In a compact air valve, pilot air of up to 7 bar (10 bar in test) fills a 10 mm piston bore; this part must close that bore at the body's rear face, stop the returning piston 7.5 mm inside the face against up to 22 N, and let a 2.5 mm steel override pin slide 3.2 mm along its axis without leaking. The bore's mouth widens to 10.5 mm at 30 degrees to the axis, a 2.45 mm air hole enters the bore's side centred 5.1 mm deep, and a flat housing with a 5 mm hole on the axis is screwed against the face. Flush with the face lies a washer, 6 mm across and 0.5 mm thick, which carries the pin's spring (2 to 2.9 N); the O-rings have 1 mm cord, the air is dry and not oiled, and we need 140,000 a year.

At 10 bar the air pushes the plug outward with (78.5 − 4.9) mm² × 1.0 MPa = 74 N. The housing takes this directly, so the plug needs no thread or clip.

It is turned from acetal, on which the steel pin slides without oil. A mould split along the axis would leave a seam across the outer ring groove.

- **Head:** 9.8 mm across and 3.5 mm thick, so it ends 0.38 mm short of the air hole. The groove's 8.4 mm root leaves 0.8 mm for the cord, a 20% squeeze.
- **Stem:** 7.5 mm across. It stops the piston at 7.5 mm depth and leaves a 1.25 mm gap all round for the air.
- **Rim:** a 10.4 mm cone lies in the bore's mouth, so the pin's spring can't push the plug inward.
- **Pin seal:** a 4.1 mm gland squeezes its ring 20%. The washer sits in a 6.2 mm recess and keeps the ring in.

The part in FreeCAD (millimetres):

```python
"""Bore plug. Shuts the bore, stops the piston with its stem, and seals the override pin; its rim takes the override spring's push."""

from math import sqrt
import FreeCAD as App
import Part
from FreeCAD import Vector

GLAND_WASHER = (6, 2.7, 0.5)
RING_GROOVE = 1.3
LEAD_IN = 0.25  # every edge that a seal passes has a ramp this deep
LEAD_L = LEAD_IN * sqrt(3)
PISTON_BORE = 10
PISTON_PLAY = 0.1
PLUG_T, PLUG_ROOT, PLUG_STEM, PLUG_STEM_D = 3.5, 8.4, 4, 7.5
PLUG_RIM = PISTON_BORE + 2 * LEAD_IN - 0.1  # a cone, shut in between the bore's lead-in and the pilot housing
PUSH_HOLE = 2.7
PUSH_GLAND = 4.1
PUSH_GLAND_L = 2.2


def turned(*points):
    """A solid round z from the (diameter, height) corners of its half section."""
    corners = [Vector(d / 2, 0, z) for d, z in points]
    profile = Part.Face(Part.makePolygon(corners + corners[:1]))
    return profile.revolve(Vector(0, 0, 0), Vector(0, 0, 1), 360)


d, land = PISTON_BORE - 2 * PISTON_PLAY, (PLUG_T - RING_GROOVE) / 2
plug = turned(
    # rim, ring groove and stem
    (PLUG_RIM, 0),
    (d, (PLUG_RIM - d) / 2 * LEAD_L / LEAD_IN),
    (d, land),
    (PLUG_ROOT, land),
    (PLUG_ROOT, PLUG_T - land),
    (d, PLUG_T - land),
    (d, PLUG_T),
    (PLUG_STEM_D, PLUG_T),
    (PLUG_STEM_D, PLUG_T + PLUG_STEM),
    # pin hole, gland with its lead-in, and washer seat
    (PUSH_HOLE, PLUG_T + PLUG_STEM),
    (PUSH_HOLE, PUSH_GLAND_L),
    (PUSH_GLAND, PUSH_GLAND_L),
    (PUSH_GLAND, GLAND_WASHER[2] + LEAD_L),
    (PUSH_GLAND + 2 * LEAD_IN, GLAND_WASHER[2]),
    (GLAND_WASHER[0] + 0.2, GLAND_WASHER[2]),
    (GLAND_WASHER[0] + 0.2, 0),
)

result = plug
Part.show(result)
```
